This is the fixed foot of a painting robot, 200 a year, IP54. Heights are from its underside, x and y from the waist axis, y forward. Below is a steel plate with M12 threads at (±88, ±128) and (±119, ±100) and 8 mm dowels at (-122, 72) and (122, -72). The waist reducer's output faces down at height 105: 112 mm across, six M10 threads on an 80 mm circle, two grease ports on a 92 mm circle, 30° either side of the front, and an 8 mm dowel hole at (-40, 0) that sets its angle. Above, a disc of 143 mm radius turns at height 202 on a 3 mm felt seal; its hub has 82 mm radius. Cables up to 9 mm thick must follow ±165° of turn. They enter at the back through two connectors, each 113 mm tall. The connectors' plate takes four M5 screws at the back, at x ±53.5 and heights 28 and 179. Two cable saddles take an M5 each, 100 mm from the axis and 42° either side of the back. An earth lug takes an M5, and the waist's zero mark is an M8 screw at (0, -156). A stop post needs two M10 at the front, at heights 128 and 180, on a face at y = 145. Running loads are 650 N m of twist and 700 N m of bending.

The foot must carry a reducer in its middle and leave a ring of free space round it for moving cables. I cast it in iron: it never moves, so weight costs no motor power, and iron takes threads well. One sand core forms the inside.

A barrel of 258 mm diameter with 9 mm walls stands on a 276 × 300 mm flange. Inside, a deck from 88 to 102 mm carries the reducer on a thicker boss, with a 112 mm seat at 105. The M10 screws come from below. Between deck and disc 100 mm remain, enough for cable loops of 45 mm bend radius, five times the thickest cable.

The box at the back opens into this space and takes the connector plate. The barrel ends at 199.5 mm, which squeezes the felt by 0.5. A rib at the front is faced for the stop post.

One dowel hole is round and the other a slot pointing to it, so spacing errors don't jam. Grease is led through drilled ways in the deck, and four holes drain the cable space.

The part in FreeCAD (millimetres):

```python
"""Base."""

import math
import FreeCAD as App
import Part
from FreeCAD import Vector

PRESS = 0.02  # interference of bearing rings and dowels
DOWEL_SLOT = 2  # the second dowel of a pair stands in a slot that points to the first, and is so much longer than wide
DRAFT = 1.5
SLOPE = math.tan(math.radians(DRAFT))
PY = Vector(0, 1, 0)
NY = Vector(0, -1, 0)
PZ = Vector(0, 0, 1)
NZ = Vector(0, 0, -1)
PITCH = {3: 0.5, 4: 0.7, 5: 0.8, 6: 1, 8: 1.25, 10: 1.5, 12: 1.75, 18: 1, 32: 1.5}
CORE = {3: 2.5, 4: 3.3, 5: 4.2, 6: 5, 8: 6.8, 10: 8.5, 12: 10.2, 18: 17, 32: 30.5}
CLEAR = {3: 3.4, 4: 4.5, 5: 5.5, 6: 6.6, 8: 9, 10: 11, 12: 13.5}
COUNTERBORE = {3: 6, 4: 8, 5: 10, 6: 11, 8: 15, 10: 18, 12: 20}


class Holes:
    """A pattern of like holes. They start at the points "at", on a face that looks along "out"."""

    run_out = 3  # pitches of drilled hole under a blind thread

    def __init__(self, at, out, d, depth, kind="drill", blind=False, bore=0, above=0, fine=0):
        self.at = at
        self.out = out
        self.d = d
        self.depth = depth
        self.kind = kind  # drill, tap or ream
        self.blind = blind
        self.bore = bore  # counterbore or spot face: its floor lies at "at"
        self.above = above  # and it reaches so far out from there
        self.fine = fine  # pitch of a fine thread

    @property
    def pitch(self):
        return self.fine or PITCH[self.d]

    @property
    def core(self):
        if self.fine:
            return self.d - self.fine
        if self.kind == "tap":
            return CORE[self.d]
        return round(self.d - 0.2, 1) if self.kind == "ream" else self.d

    @property
    def drilled(self):
        if not self.blind or self.kind == "drill":
            return self.depth
        return self.depth + (self.run_out * self.pitch if self.kind == "tap" else 2)


def clear(at, out, m, depth, sunk=0):
    """Clearance holes for screws M m; sunk is the height of a counterbore over the head's seat."""
    return Holes(at, out, CLEAR[m], depth, bore=COUNTERBORE[m] if sunk else 0, above=sunk)


def tapped(at, out, m, depth, blind=True, bore=0, above=0):
    return Holes(at, out, m, depth, "tap", blind, bore, above)


def circle(pcd, count, start=0):
    turns = [math.radians(start + 360 * k / count) for k in range(count)]
    return [(pcd / 2 * math.cos(t), pcd / 2 * math.sin(t)) for t in turns]


def corners(u, v):
    return [(a * u, b * v) for a, b in ((1, 1), (-1, 1), (-1, -1), (1, -1))]


def on_y(y, points):
    return [Vector(x, y, z) for x, z in points]


def on_z(z, points):
    return [Vector(x, y, z) for x, y in points]


def drill(part, *patterns):
    """Cuts hole patterns into a part."""
    for h in patterns:
        cutters = []
        for p in h.at:
            cutters.append(Part.makeCylinder(h.d / 2, h.depth, p, h.out * -1))
            if h.drilled > h.depth:
                cutters.append(Part.makeCylinder(h.core / 2, h.drilled, p, h.out * -1))
            if h.bore:
                cutters.append(Part.makeCylinder(h.bore / 2, h.above, p, h.out))
        part = part.cut(cutters)
    return part


def dowel_slot(hole, spot):
    """The outline of the slot that goes with a dowel's round hole, on z = 0."""
    centre = Vector(spot[0], spot[1], 0)
    way = (centre - hole.at[0]).normalize()
    r = hole.d / 2
    side = Vector(-way.y, way.x, 0) * r
    a = centre + way * (DOWEL_SLOT / 2)
    b = centre - way * (DOWEL_SLOT / 2)
    return Part.Face(Part.Wire([
        Part.Arc(a - side, a + way * r, a + side).toShape(),
        Part.LineSegment(a + side, b + side).toShape(),
        Part.Arc(b + side, b - way * r, b - side).toShape(),
        Part.LineSegment(b - side, a - side).toShape(),
    ]))


def rounded_wire(points, radii):
    """A closed outline through corner points, each with its radius or 0."""
    ends = []
    for k, p in enumerate(points):
        r = radii[k]
        if not r:
            ends.append((p, None, p))
            continue
        a = (points[k - 1] - p).normalize()
        b = (points[(k + 1) % len(points)] - p).normalize()
        half = a.getAngle(b) / 2
        inward = (a + b).normalize()
        reach = r / math.tan(half)
        ends.append((p + a * reach, p + inward * (r / math.sin(half) - r), p + b * reach))
    edges = []
    for k, (start, middle, end) in enumerate(ends):
        edges.append(Part.LineSegment(ends[k - 1][2], start).toShape())
        if middle is not None:
            edges.append(Part.Arc(start, middle, end).toShape())
    return Part.Wire(edges)


def rounded_rectangle(width, height, radius, z, y=0):
    points = [p + Vector(0, y, 0) for p in on_z(z, corners(width / 2, height / 2))]
    return rounded_wire(points, [radius] * 4)


def half_section(profile):
    """Half the section of a round piece, on XZ. A corner is (diameter, z), with a third number for a radius."""
    points = [Vector(p[0] / 2, 0, p[1]) for p in profile]
    return Part.Face(rounded_wire(points, [p[2] if len(p) == 3 else 0 for p in profile]))


def turned(profile):
    """The solid that a half section sweeps about the z axis."""
    return half_section(profile).revolve(Vector(0, 0, 0), PZ, 360)


def seat(d, mouth, floor, lead=0.5):
    """A bore along z, with a lead-in chamfer at its mouth."""
    return turned([(0, mouth), (d + 2 * lead, mouth), (d, mouth + math.copysign(lead, floor - mouth)), (d, floor), (0, floor)])


def block(x0, x1, y0, y1, z0, z1):
    return Part.makeBox(x1 - x0, y1 - y0, z1 - z0, Vector(x0, y0, z0))


class Reducer:
    """A closed reducer with its own output bearing. The flange's input side is z = 0, and the output looks up."""

    def __init__(self, out_z, out_d, out_pcd, out_count):
        self.out_z = out_z
        self.out_d = out_d
        self.out_pcd = out_pcd
        self.out_count = out_count

    @property
    def out_ring(self):
        return circle(self.out_pcd, self.out_count, 180 / self.out_count)


RV42 = Reducer(36, 112, 80, 6)  # cycloidal reducer size 42, 121 to 1, 412 N m
GREASE_WAY_D, WAIST_PORT_ANGLES = 5, (120, 60)
GREASE_PORTS = [circle(92, 1, a)[0] for a in WAIST_PORT_ANGLES]  # inlet and outlet, through the output
RV42_DOWEL = Holes([Vector(RV42.out_pcd / 2, 0, RV42.out_z)], PZ, 8, 12, "ream", True)  # clocks the output, so that its ports meet their ways
FLANGE_X, FLANGE_Y, FLANGE_R = 276, 300, 45  # foot of the arm's base
BASE_BOLTS = corners(88, 128) + corners(119, 100)
BASE_DOWELS = [(-122, 72), (122, -72)]
FLANGE_T, BARREL_R, BARREL_H, BARREL_WALL = 18, 129, 199.5, 9
BOX_HALF, BOX_BACK, BOX_TOP, BOX_UNDER = 63, -230, 197, 10
BOX_ROOM = (48, 20, 187)  # half width, floor, ceiling
DECK, DECK_BOSS_R, DECK_BOSS = (88, 102), 68, (82, 108)
J1_SEAT = 141  # the reducer's flange hangs under the turret disc here
J1_OUT = J1_SEAT - RV42.out_z
STOP_RIB_W, STOP_RIB_Y, STOP_PAD_Y, STOP_PAD_Z, STOP_BOLTS_Z = 48, 151, 145, 110, (128, 180)  # the waist stop's post is bolted to a rib
MARK_R = 156
SADDLE_R = 100
DECK_SADDLE_ANGLE = 42
PLATE_SPOTS = [(x, z) for x in (-53.5, 53.5) for z in (28, 179)]
BASE_HOLES = clear(on_z(FLANGE_T - 1, BASE_BOLTS), PZ, 12, FLANGE_T - 1, 2)
BASE_DOWEL_HOLES = Holes(on_z(0, BASE_DOWELS[:1]), NZ, 8, 10, "ream", True)
BASE_DOWEL_SLOT = dowel_slot(BASE_DOWEL_HOLES, BASE_DOWELS[1])
BASE_J1_HOLES = clear(on_z(DECK_BOSS[0] + 2, RV42.out_ring), NZ, 10, J1_OUT - DECK_BOSS[0] - 2, 2)
BASE_PLATE_THREADS = tapped(on_y(BOX_BACK, PLATE_SPOTS), NY, 5, 12)
BASE_STOP_THREADS = tapped(on_y(STOP_PAD_Y, [(0, z) for z in STOP_BOLTS_Z]), PY, 10, 29, False)
BASE_EARTH_THREAD = tapped([Vector(30, -77, DECK[0] + 1)], NZ, 5, DECK[1] - DECK[0] - 1, False, bore=15, above=2)  # under the deck
BASE_DRAINS = Holes(on_z(DECK[1], [circle(200, 1, a)[0] for a in (45, 135, 200, 340)]), PZ, 8, DECK[1] - DECK[0])  # of the cable trough
BASE_MARK_THREAD = tapped([Vector(0, -MARK_R, BOX_TOP - 2)], PZ, 8, BOX_TOP - 2 - BOX_ROOM[2], False, bore=15, above=2)  # the screw in it is the zero mark of J1
J1_OUTPUT = App.Placement(Vector(0, 0, J1_SEAT), App.Rotation(Vector(0, 1, 0), 180))  # the reducer hangs with its output down
WAIST_PORTS = [tuple(J1_OUTPUT.multVec(p))[:2] for p in on_z(0, GREASE_PORTS)]
WAIST_DOWEL = [tuple(J1_OUTPUT.multVec(p))[:2] for p in RV42_DOWEL.at]
GREASE_R, GREASE_Z = 127.8, sum(DECK) / 2
BASE_GREASE_THREADS = [Holes([Vector(out.x * GREASE_R, out.y * GREASE_R, GREASE_Z)], out, 8, 11, "tap", fine=1) for out in (p.normalize() for p in on_z(0, WAIST_PORTS))]
BASE_GREASE_WAYS = [Holes(h.at, h.out, h.core, GREASE_R - math.hypot(*port) + GREASE_WAY_D, blind=True) for h, port in zip(BASE_GREASE_THREADS, WAIST_PORTS)]
BASE_GREASE_PORTS = Holes(on_z(J1_OUT, WAIST_PORTS), PZ, GREASE_WAY_D, J1_OUT - GREASE_Z, blind=True)
BASE_J1_DOWEL = Holes(on_z(J1_OUT, WAIST_DOWEL), PZ, RV42_DOWEL.d - PRESS, 11, "ream", True)


def saddle_spots(angle):
    return [circle(2 * SADDLE_R, 1, side * angle - 90)[0] for side in (1, -1)]


BASE_SADDLE_THREADS = tapped(on_z(DECK[1], saddle_spots(DECK_SADDLE_ANGLE)), PZ, 5, DECK[1] - DECK[0], False)


def base_outside():
    inset = SLOPE * FLANGE_T
    flange = Part.makeLoft([
        rounded_rectangle(FLANGE_X, FLANGE_Y, FLANGE_R, 0),
        rounded_rectangle(FLANGE_X - 2 * inset, FLANGE_Y - 2 * inset, FLANGE_R - inset, FLANGE_T),
    ], True, True)
    flange = flange.makeFillet(3, [e for e in flange.Edges if e.CenterOfMass.z > FLANGE_T - 0.01])
    top = BARREL_H
    barrel = turned([(0, 1), (2 * BARREL_R + 10, 1), (2 * BARREL_R + 10, FLANGE_T - 0.5), (2 * BARREL_R, FLANGE_T + 4, 6), (2 * BARREL_R - 0.04 * (top - FLANGE_T - 4), top), (0, top)])
    # connector box
    half_top = BOX_HALF - 0.02 * BOX_TOP
    back = on_y(BOX_BACK, [(-BOX_HALF, 0), (BOX_HALF, 0), (half_top, BOX_TOP), (-half_top, BOX_TOP), (-BOX_HALF, 0)])
    box = Part.Face(Part.makePolygon(back)).extrude(Vector(0, -BOX_BACK, 0))
    # rib of the waist stop
    inset = 0.02 * top
    rib = Part.makeLoft([
        rounded_rectangle(STOP_RIB_W, 60, 7, 0, STOP_RIB_Y - 30),
        rounded_rectangle(STOP_RIB_W - 2 * inset, 60 - 2 * inset, 7 - inset, top, STOP_RIB_Y - 30),
    ], True, True)
    return flange.fuse(barrel).fuse(box).fuse(rib).removeSplitter()


def base_room(past=1):
    """The room under the deck, the cable trough over it, and the connector box that joins them."""
    r, (half, floor, ceiling) = BARREL_R - BARREL_WALL, BOX_ROOM
    under = turned([(0, -past), (2 * r, -past), (2 * r - 3, DECK[0], 6), (2 * DECK_BOSS_R + 8, DECK[0], 4), (2 * DECK_BOSS_R, DECK_BOSS[0], 3), (0, DECK_BOSS[0])])
    trough = turned([(0, DECK_BOSS[1]), (2 * DECK_BOSS_R, DECK_BOSS[1], 3), (2 * DECK_BOSS_R + 8, DECK[1], 4), (2 * r - 4, DECK[1], 6), (2 * r - 6, BARREL_H + past), (0, BARREL_H + past)])
    box = block(-half, half, BOX_BACK - past, -88, floor, ceiling)
    box = box.makeFillet(6, [e for e in box.Edges if e.BoundBox.YLength > 1])
    return under.fuse(box).fuse(trough).removeSplitter()


base = base_outside()
base = base.cut(base_room())
base = base.cut(block(-80, 80, BOX_BACK - 1, -FLANGE_Y / 2 - 2, -1, BOX_UNDER))
base = base.cut(seat(RV42.out_d, DECK_BOSS[1], J1_OUT))
base = base.cut(block(-STOP_RIB_W, STOP_RIB_W, STOP_PAD_Y, STOP_RIB_Y, STOP_PAD_Z, BARREL_H))
base = base.cut(BASE_DOWEL_SLOT.extrude(PZ * BASE_DOWEL_HOLES.depth))
base = drill(base, BASE_HOLES, BASE_DOWEL_HOLES, BASE_J1_HOLES, BASE_PLATE_THREADS, BASE_STOP_THREADS, BASE_MARK_THREAD, BASE_EARTH_THREAD, BASE_DRAINS, BASE_SADDLE_THREADS)
base = drill(base, *BASE_GREASE_THREADS, *BASE_GREASE_WAYS, BASE_GREASE_PORTS, BASE_J1_DOWEL)

result = base.removeSplitter()
Part.show(result)
```
